A bought pinion with 10 teeth of module 1.6, pressure angle 20° and profile shift +0.4 swings a window regulator's arm through this part, and must be stopped solidly 53.6° either side of the part's middle. From the arm's pivot, the pinion's centre is at 119.2 mm, and 6 mm rivets through the arm's flat tail lie at radii 91.1, 92.2 and 77.9 mm, at 46.7°, 25.8° and -4.0° from the middle; the base plate passes 6.6 mm in front of that tail, and a guide touches the part's back at radius 106 mm. Stall puts 1,250 N on a tooth; the door is wet, our presses take sheet up to 3 mm, and 100,000 are needed a year.

The centre distance and the pinion fix a wheel of 139 teeth, 13.9 to 1, of which the swing needs 43. Its profile shift is -0.4, to match the pinion's.

A 1,250 N stall on so narrow a tooth needs a hard flank, so I use 16MnCr5 at the full 3 mm, case hardened, zinc plated and baked. The teeth are punched oversize and then shaved as the piece is blanked, which gives clean flanks without gear cutting.

Tooth tips are at 112.2 mm. Past the last tooth at each end the rim rises over 2 mm higher and is left plain, so the pinion runs against a broad land and stops.

Below the roots the back stays flat and smooth for the guide. The band is about 46 mm deep in the middle to take the rivets, and its inner edge is an arc on which the next blank nests. The rivet holes are countersunk, so the front stays flat toward the plate.

The model, in CadQuery:

```python
"""Sector."""

from math import acos, cos, degrees, pi, radians, sin, tan
import cadquery as cq

PANEL_H = 3
MODULE, PRESSURE, SECTOR_Z, SECTOR_TEETH = 1.6, 20, 139, 43
SHIFT = 0.4
BACKLASH = 0.3
TIP_R, TOOTHED = MODULE * (SECTOR_Z / 2 - SHIFT + 1), SECTOR_TEETH * 360 / SECTOR_Z
SECTOR_T, SECTOR_ANGLE = PANEL_H, -29.5  # the sector's middle, from the lift arm's tail
SECTOR_EDGE = [(135, 20, 0), (115, 55, 0), (114.5, 60, 4), (108.5, 66, 8), (103.5, 69.5, 3), (97.5, 68.3, 5), (89, 70.5, 3), (80, 60, 0)]  # radius, angle, corner
BAND_W, BAND_R = 45, 111  # the inner edge nests on the next blank
SECTOR_HOLES = [(89, 58, 7.5), (89, -54, 7.5)]  # radius, angle, diameter
RIVETS = [(87, 27), (92, -6), (65, -43)]
RIVET_D = 6
RIVET_HEAD = 10
ON_SECTOR = cq.Location((0, 0, 0), (0, 0, 1), -SECTOR_ANGLE)


def polar(r, angle):
    return r * cos(radians(angle)), r * sin(radians(angle))


def xy(place):
    return place.toTuple()[0][:2]


def mirrored(side):
    return [*side, *((x, -y, r) for x, y, r in reversed(side))]


def rounded(corners):
    outline = cq.Wire.makePolygon([cq.Vector(x, y, 0) for x, y, _ in corners], close=True)
    face = cq.Sketch().face(outline)
    for x, y, r in corners:
        if r:
            face = face.vertices(cq.selectors.NearestToPointSelector((x, y, 0))).fillet(r).reset()
    return face


def flank(teeth, shift, angle, side, addendum=1):
    """Root, middle and tip of one involute flank of the tooth that stands at angle."""
    a, spots = radians(PRESSURE), []
    for r in (MODULE * (teeth / 2 + shift + k) for k in (-1.25, -0.3, addendum)):
        b = acos(min(MODULE * teeth / 2 * cos(a) / r, 1))
        half = (pi / 2 + 2 * shift * tan(a) - BACKLASH / 2 / MODULE) / teeth + tan(a) - a - tan(b) + b
        spots.append(cq.Vector(*polar(r, angle + side * degrees(half))))
    return spots


def tooth_gap():
    """One gap of the sector, on the x axis."""
    root, _, tip = flank(SECTOR_Z, -SHIFT, 180 / SECTOR_Z, -1)
    mouth = tip * 2 - root  # straight flanks, within 0.05 of the involute
    return rounded(mirrored([(mouth.x, mouth.y, 0), (root.x, root.y, 0.45)]))


SECTOR_RIVETS = [xy(ON_SECTOR * cq.Location((x, y, 0))) for x, y in RIVETS]
SECTOR_PIERCED = [(*polar(r, angle), d) for r, angle, d in SECTOR_HOLES]

blank = rounded(mirrored([(*polar(r, angle), corner) for r, angle, corner in SECTOR_EDGE]))
sector = cq.Workplane("XY").placeSketch(blank).extrude(SECTOR_T)

# the teeth stand lower than the lands at the ends
above_teeth = (
    cq.Workplane("XY")
    .polyline([(0, 0), polar(300, -TOOTHED / 2), polar(300, TOOTHED / 2)])
    .close()
    .extrude(SECTOR_T)
    .cut(cq.Workplane("XY").circle(TIP_R).extrude(SECTOR_T))
)
sector = sector.cut(above_teeth)

gap = cq.Workplane("XY").placeSketch(tooth_gap()).extrude(SECTOR_T).val()
gaps = (
    cq.Workplane("XY")
    .polarArray(0, -TOOTHED / 2, TOOTHED, SECTOR_TEETH + 1)
    .eachpoint(lambda loc: gap.moved(loc), True)
)
sector = sector.cut(gaps)

sector = sector.cut(cq.Workplane("XY").moveTo(-BAND_W, 0).circle(BAND_R).extrude(SECTOR_T))

for x, y, d in SECTOR_PIERCED:
    sector = sector.cut(cq.Workplane("XY").moveTo(x, y).circle(d / 2).extrude(SECTOR_T))

result = (
    sector.copyWorkplane(cq.Workplane("XY", origin=(0, 0, SECTOR_T)))
    .pushPoints(SECTOR_RIVETS)
    .cskHole(RIVET_D, RIVET_HEAD, 90)
)
```
